- Anchors both screw locks of a 15-way D-sub socket behind a 1.2 mm panel, where no spanner can reach.
- Datum: centre of the socket on the panel's inner face.
- Locks: 4-40 UNC, 33.3 mm apart on the horizontal axis; their studs reach 4.8 mm past the inner face.
- Panel opening: D-shaped, 28.8 x 11.4 mm, narrow side down. The socket's back, 27.5 x 10.7 mm, passes through with its wires already soldered.
- Below: the inside radius of a folded edge begins 8.1 mm under the datum.
- Load: 60 N tugs on the signal plug, and the tightening of its screws.
- Dry air; touches an earthed, zinc-plated panel.
- Yearly need: 200.

Two loose nuts would need holding where no spanner goes, so one plate carries both threads, and its opening catches on the socket's back before the plate can spin.

The plate is laser cut from 3 mm DC01 steel, tapped, and zinc plated like the panel it touches. At 0.635 mm pitch, 3 mm gives 4.7 turns of thread, and the studs still come 1.8 mm out of the back. Each thread carries 30 N of the tug, and the plate lies flat on the panel, so it hardly bends.

The fold limits the height. At 15.5 mm the lower edge is 7.75 mm below centre, 0.35 mm clear of the radius. The D-shaped opening repeats the panel's, so the socket's back and its wires pass both. That leaves rails of about 2 mm above and below. A length of 42 mm puts 4.35 mm of steel beyond each hole's centre.

CAD program (OpenSCAD, mm):

```openscad
// Nut plate.

$fn = 96;

DSUB_CUTOUT = [28.8, 11.4];
LOCK_SPAN = 33.3;
UNC4_D = 2.85;
NUT_PLATE = [42, 15.5, 3];  // takes both screw locks, where a spanner has no room
eps = 0.01;

// D-sub outline with flanks at 10 degrees, narrow side toward -y.
module d_shape(width, height, r = 2.5) {
    x = width / 2 - r;
    y = height / 2 - r;
    inset = 2 * y * tan(10);
    offset(r = r)
        polygon([[-x + inset, -y], [x - inset, -y], [x, y], [-x, y]]);
}

module nut_plate_outline() {
    corner_r = 2;
    difference() {
        offset(r = corner_r)
            square([NUT_PLATE[0] - 2 * corner_r, NUT_PLATE[1] - 2 * corner_r], center = true);
        d_shape(DSUB_CUTOUT[0], DSUB_CUTOUT[1]);
    }
}

difference() {
    linear_extrude(height = NUT_PLATE[2])
        nut_plate_outline();
    for (x = [-LOCK_SPAN / 2, LOCK_SPAN / 2])
        translate([x, 0, -eps])
            cylinder(d = UNC4_D, h = NUT_PLATE[2] + 2 * eps);
}
```
